When power fails, a small pin drops and blocks a spoked disc on a robot's motor shaft; a solenoid lifts it again. Take the top of its hardened guide bush as zero: the bush has a 5 mm bore, 8 mm deep, and the disc turns between 0.5 and 2.5 mm above it, its spoke tips 3.1 mm from the pin's centre line. The blocked disc pushes sideways with about 90 N. The pin rises 3.5 mm and must then clear the disc by 1 mm. A 5.5 mm plunger with an M2.5 × 3.5 stud meets it at 4.5 mm when down, and a return spring of 6 mm inside diameter needs a seat at 2.5 mm. The yearly number is 9,000.

The spokes end 3.1 mm from the pin's centre, so a plain 5 mm pin would miss them. I give it a 10 mm head, which overlaps them by 1.9 mm. When down, the head rests on the bush and is struck right above its guide.

That keeps bending low: 90 N at 1.5 mm is 135 N mm, or about 12 MPa in the shank, less the threaded hole's core. The blows call for a tough steel, so I turn it from pre-hardened 42CrMo4.

The head is 2.5 mm thick and level with the disc's top face when down. After a 3.5 mm lift its underside stands 1 mm above the disc. The shank is 4.96 mm in diameter and 7.5 mm long: it stops short of the bush's end, and 4 mm stays in the bush when lifted.

A 5.5 mm neck centres the spring on the head and meets the plunger. Its M2.5 thread is 4.5 mm deep, so the stud doesn't bottom.

CAD program (FreeCAD, mm):

```python
"""Brake pin."""

import FreeCAD as App
import Part
from FreeCAD import Vector

SLIP = 0.02  # off the radius of a spigot that slides in
PITCH = 0.45
PIN_D, PIN_SHANK, PIN_HEAD_D, PIN_HEAD, PIN_NECK, PIN_THREAD = 5, 7.5, 10, 2.5, 2, 2.5
ARMATURE_D = 5.5
STUD_LENGTH = 3.5


def revolved(corners):
    """Solid whose half section has the corners (r, z)."""
    points = [Vector(r, 0, z) for r, z in corners]
    face = Part.Face(Part.makePolygon(points + points[:1]))
    return face.revolve(Vector(0, 0, 0), Vector(0, 0, 1), 360)


def drill(top, d, depth, thread):
    """The threaded hole, with its drill point, down from the top."""
    r = d / 2
    core = r - PITCH / 2
    return revolved([(0, top), (r, top), (r, top - thread), (core, top - thread),
                     (core, top - depth), (0, top - depth - 0.6 * core)])


def pin_profile():
    """The head lies on the bush when the brake is set, so the disc strikes it right above its guide."""
    r, top, chamfer = PIN_D / 2 - SLIP, PIN_HEAD + PIN_NECK, 0.4
    return [(0, -PIN_SHANK), (r - chamfer, -PIN_SHANK), (r, -PIN_SHANK + chamfer), (r, 0),
            (PIN_HEAD_D / 2, 0), (PIN_HEAD_D / 2, PIN_HEAD), (ARMATURE_D / 2, PIN_HEAD),
            (ARMATURE_D / 2, top), (0, top)]


def make_brake_pin():
    pin = revolved(pin_profile())
    return pin.cut(drill(PIN_HEAD + PIN_NECK, PIN_THREAD, STUD_LENGTH + 2.5, thread=STUD_LENGTH + 1))


result = make_brake_pin()
Part.show(result)
```
